- Two of these keep a lifting platform square while cranks move it up and down by 60 mm.
- Datum: the platform's underside, with the platform up.
- Top end: held in a steel socket 25 thick that lies against the underside. The platform is 12 thick and has an 11 mm hole on the axis.
- Bush: bronze with graphite plugs, bore 25, 63 long, fixed to the chassis. Its lower end is 150 below the datum.
- With the platform down, the base plate is 188 below the platform's underside.
- Side load: 700 N each when the robot brakes with a tonne. The links carry the weight.
- Runs dry, without grease, for the robot's life. 800 pieces a year.

A dry bronze bush needs a hard, smooth partner, so I start from hardened shafting, face and tap it, and grind it to 24.9. That gives 0.1 of play in the bush.

The length follows from the two ends of the stroke. Raised, the post must reach 150 down to fill the bush; lowered, it must stay short of 188. At 160 it passes the bush by 10 and clears the base by 28.

The side load acts about 93 below the socket when the platform is up: 700 × 93 / 1516 mm³ = 43 MPa, far below what the steel bears. The post is pressed into the socket, and an M10 thread in the top end, 22 deep, lets a screw through the platform draw it tight. Chamfers of 0.5 help it into socket and bush.

The model, in CadQuery:

```python
"""Guide post. It stands on its lower end at z = 0; its top, at z = GUIDE_L, meets the platform's underside, the brief's datum."""

import cadquery as cq

GUIDE_D = 25
GUIDE_L = 160
GUIDE_PLAY = 0.1
PITCH = {3: 0.5, 4: 0.7, 5: 0.8, 6: 1, 8: 1.25, 10: 1.5}
CORE = {3: 2.5, 4: 3.3, 5: 4.2, 6: 5, 8: 6.8, 10: 8.5}
GUIDE_THREAD = 22
LEAD_IN = 0.5


def tapped(body, d, depth):
    """A blind thread, drilled three pitches deeper."""
    return (
        body.faces(">Z").workplane().hole(d, depth)
        .faces(">Z").workplane().hole(CORE[d], depth + 3 * PITCH[d])
    )


part = (
    cq.Workplane("XY")
    .circle((GUIDE_D - GUIDE_PLAY) / 2)
    .extrude(GUIDE_L)
    .edges("%CIRCLE")
    .chamfer(LEAD_IN)
)

result = tapped(part, 10, GUIDE_THREAD)
```
